This is the core of a 1.2 m roller brush that scrubs solar panels. A bought sleeve of bristles slides over it, and a shaft at each end carries it.

- Sleeve: bore 40.6 mm, 1,166 mm long, flush with the core at the driven end and free to grow at the other.
- M5 cross bolts pass through core and shaft fittings at 577 mm each side of the middle. The driven end's bolt also holds the sleeve.
- The end fittings will be made to suit this part's inside.
- The head's end plates leave 590.5 mm on one side of the middle and 606 on the other.
- Bearings are 1,203 mm apart. Up to 90 N is spread along the brush; it may bend 1 mm.
- Torque: 4.4 N m rated, 9 N m peak.
- Water, dry work too. 400 a year.

Bending decides the section. The sleeve allows 40 mm outside, and a stock 6061-T6 tube with a 2 mm wall has a second moment of 43,200 mm⁴. Under 90 N spread over 1,203 mm it bends about 0.7 mm, inside the 1 mm allowed. A solid bar would add weight for stiffness that isn't needed.

Torque is no problem: 9 N m gives about 2 MPa of shear in the wall. If one cross bolt had to carry it alone, each wall would take about 240 N, or 24 MPa under a 5 mm bolt.

The tube is sawn to 1,172 mm, which leaves 4.5 mm to the nearer end plate and gives the sleeve 6 mm to grow. A 5.5 mm hole goes right through 9 mm from each end. There is no other machining.

The model, in CadQuery:

```python
"""Brush tube. ."""

import cadquery as cq

CORE_Y = 586
TUBE_D = 40
TUBE_WALL = 2
CROSS_Y = 577
CLEAR = {3: 3.4, 4: 4.5, 5: 5.5, 6: 6.6}

CROSS_HOLE = CLEAR[5]

tube = (
    cq.Workplane("XY")
    .circle(TUBE_D / 2)
    .circle(TUBE_D / 2 - TUBE_WALL)
    .extrude(CORE_Y, both=True)
)
cross_holes = (
    cq.Workplane("YZ")
    .pushPoints([(0, s * CROSS_Y) for s in (-1, 1)])
    .circle(CROSS_HOLE / 2)
    .extrude(TUBE_D, both=True)
)

result = tube.cut(cross_holes)
```
